Please design the plate that a crane's buffer strikes at the end of its runway.

Datum: top face of the runway girder's flange, on the rail's centreline. The flange is 500 mm wide. The rail runs on past the stop: foot 130 mm wide, height 130 mm. The buffer is round, 315 mm in diameter, centred 690 mm above the flange. Two gussets, 20 mm thick and 800 mm high, stand behind the plate with their middles 140 mm to each side of the centreline.

Worst case is a full-speed run with the switches failed: 250 kN along the rail, spread over the buffer's face. Wet, corrosive hall air. We need 120 a year.

The plate must catch the whole buffer and hand its force to the two gussets. I make it 400 mm wide and 870 mm high, so it reaches 22 mm above the buffer and 42 mm past it on each side.

Between the gussets' inner faces 260 mm is unsupported. Taking 250 kN × 260 / 8 = 8.1 kN·m on a strip 380 mm high and 20 mm thick gives about 320 MPa. That is close to the yield of S355 at this thickness, 345 MPa, which I accept for a blow that comes only when the switches fail. Mild steel would bend.

The rail passes through a notch 150 mm wide and 140 mm high, 10 mm clear of its foot and head; the notch's upper corners have a radius of 10 mm. The outline is one laser cut, and the plate is welded to flange and gussets and then painted.

CAD program (build123d, mm):

```python
"""Runway stop, drawn lying flat: y runs up from the flange. BUFFER_Z counts from the top of the rail."""

from collections import namedtuple
from build123d import *

Rail = namedtuple("Rail", "head foot high web toe crown")
QU80 = Rail(80, 130, 130, 32, 20, 35)
STOP_T = 20
BUFFER_Z = 560


def area(x0, x1, y0, y1, r=0, mode=Mode.ADD):
    with Locations(((x0 + x1) / 2, (y0 + y1) / 2)):
        RectangleRounded(x1 - x0, y1 - y0, r, mode=mode) if r else Rectangle(x1 - x0, y1 - y0, mode=mode)


with BuildPart() as piece:
    with BuildSketch():
        area(-200, 200, 0, QU80.high + BUFFER_Z + 180)
        area(-75, 75, -20, QU80.high + 10, 10, Mode.SUBTRACT)
    extrude(amount=STOP_T)

result = piece.part
```
